Near the outer end of a drone wing's 8 mm carbon spar, the skins need a support that hands them the spar's stiffness but lets them grow and shrink along it in sun and cold. It stands square to the spar, 380 mm along it, where the chord is 100 mm and the skins' inner faces lie at most 7.9 mm above and 4.0 mm below the chord plane; the spar's axis is 1.9 mm above that plane. About 8 N of lift acts outboard of this point, and foam poured from the root must get past to fill the tip. The spar is waxed before the pour, so the foam does not bond to it. There is one in each wing, so 200 a year.

The space is only 12 mm high and the spar takes 8 of it, so little is left above and below the hole: about 1.6 mm each. A routed plate of 2 mm phenolic laminate is strong enough at that width, and its profile costs nothing extra to cut.

The hole is 8.2 mm, so the spar slides while it still supports the skins. Under 8 N the hole's edge bears 8 / (8 x 2) = 0.5 MPa.

The outline follows both skins with a 0.15 mm glue line and stops at 84% of the chord, before the section gets too thin. Behind the spar, an 18 x 4.6 mm window lets the foam run through to the tip. The plate is flat, so turned over it fits the other wing.

The part in build123d (millimetres):

```python
"""Middle wing rib, drawn flat: the origin is on the spar's axis, 1.9 mm above the chord plane; x points aft and y up."""

import math
from bisect import bisect
from build123d import *

UPPER, LOWER = 1, -1
BOND = 0.15
PLATE = 2
ARM_WALL, WING_WALL = 0.8, 0.5
SKIN_LAND = 0.4  # what a skin keeps of its wall at the trailing edge
WING = (  # x, leading edge, trailing edge, height, depth
    (20, -84, 80, 13.5, 7.5), (100, -63, 86, 12.5, 7), (200, -33, 103, 11.5, 6), (350, 18, 130, 9.5, 5), (500, 73, 157, 7, 4),
    (620, 118, 180, 5, 3), (680, 139, 191, 4, 2.4), (694, 145, 194, 3.2, 2), (700, 150, 195, 1, 1))
WING_SPAR_AT, WING_SWEEP, WING_SPAR_DROOP = (54, -29, 2.9), 16.5, 0.15
WING_SPAR = (8, 6, 400)
WING_RIB_AT, WING_RIB_SHARE, WING_RIB_WINDOW = 380, 0.84, (18, -0.3, 18, 4.6, 2.2)  # along the spar, which slides in it
WING_SPAR_LINE = Pos(WING_SPAR_AT) * Rot(0, 0, WING_SWEEP) * Rot(0, WING_SPAR_DROOP, 0)  # x along the spar, which starts 2.9 above the chord plane and droops toward it


def point(place, *at):
    return (place * Pos(*at)).position


def faired(rows, s, stretch=float):
    """The row at s, on curves that pass through the given rows and never overshoot them."""
    keys = [stretch(r[0]) for r in rows]
    k = min(max(bisect(keys, stretch(s)) - 1, 0), len(rows) - 2)
    h = keys[k + 1] - keys[k]
    t, out = (stretch(s) - keys[k]) / h, []
    for c in range(1, len(rows[0])):
        before, rate, after = [(rows[i + 1][c] - rows[i][c]) / (keys[i + 1] - keys[i]) for i in (max(k - 1, 0), k, min(k + 1, len(rows) - 2))]
        p, q = [2 * a * rate / (a + rate) if a * rate > 0 else 0 for a in (before, after)]
        if 0 <= t <= 1:
            out.append((1 + 2 * t) * (1 - t) ** 2 * rows[k][c] + t * (1 - t) ** 2 * h * p + t * t * (3 - 2 * t) * rows[k + 1][c] + t * t * (t - 1) * h * q)
        else:
            out.append(rows[k][c] + rate * h * t)
    return out


def steps(first, last, count):
    return [first + (last - first) * k / count for k in range(count + 1)]


def solve(f, low, high):
    """Where the rising function f passes zero."""
    for _ in range(16):
        low, high = ((low + high) / 2, high) if f((low + high) / 2) < 0 else (low, (low + high) / 2)
    return low


def curve(points):
    return Edge.make_spline([Vector(p) for p in points], parameters=list(range(len(points))))


def closed(points, corners=()):
    """A curve through the points, and straight lines back through the corners."""
    return Wire([curve(points), *Wire.make_polygon([points[-1], *corners, points[0]], close=False).edges()])


def thickness_form(u):
    """NACA four-digit thickness, 1 at its highest."""
    return 2.969 * math.sqrt(u) - 1.26 * u - 3.516 * u ** 2 + 2.843 * u ** 3 - 1.036 * u ** 4


def skin_wall(rows):
    return WING_WALL if rows is WING else ARM_WALL


def skin_point(rows, x, turn, side, offset=0.0):
    """The inner face of a skin, moved out by offset; turn runs from 0 at the leading edge to pi at the trailing edge."""
    (nose, tail, height, depth), wall = faired(rows, min(x, rows[-1][0])), skin_wall(rows)
    rise = (height if side == UPPER else depth) - wall

    def at(t):
        u = math.sin(t / 2) ** 2 if t < math.pi / 2 else 0.5 + (t - math.pi / 2) / math.pi
        return Vector(x, nose + wall + (tail - nose - wall) * u, math.copysign(1, t) * rise * thickness_form(u) - (wall - SKIN_LAND) * u ** 4)

    along = (at(turn + 0.02) - at(turn - 0.02)).normalized()
    p = at(turn) + Vector(0, -along.Z, along.Y) * offset
    return Vector(p.X, p.Y, side * p.Z)


def foil_turns(share):
    """Side and turn of points round a section that is cut off at a share of its chord."""
    turns = steps(0, share * math.pi, 12)
    return [(LOWER, t) for t in turns[:0:-1]] + [(UPPER, t) for t in turns]


def rib_outline(rows, spar, station, share):
    """The inside of a wing or arm, square to its spar."""
    back, points = spar.inverse(), []
    for side, turn in foil_turns(share):
        at = lambda x: point(back, skin_point(rows, x, turn, side, -BOND))
        p = at(solve(lambda x: at(x).X - station, rows[0][0], rows[-1][0]))
        points.append((p.Y, p.Z))
    return Face(closed(points))


def windows(rows):
    """Rounded openings from rows of middle, size and corner radius."""
    with BuildSketch() as openings:
        for u, v, wide, high, radius in rows:
            with Locations((u, v)):
                RectangleRounded(wide, high, radius)
    return openings.sketch


def spar_hole(d, openings=()):
    with BuildSketch() as cuts:
        Circle(d / 2 + 0.05)
        if openings:
            add(windows(openings))
    return cuts.sketch


rows = WING
spar = WING_SPAR_LINE
station = WING_RIB_AT
share = WING_RIB_SHARE
cuts = spar_hole(WING_SPAR[0] + 0.1, [WING_RIB_WINDOW])
thickness = PLATE

with BuildPart() as plate:
    with BuildSketch():
        add(rib_outline(rows, spar, station + thickness / 2, share))
        if cuts:
            add(cuts, mode=Mode.SUBTRACT)
    extrude(amount=thickness / 2, both=True)

result = plate.part
```
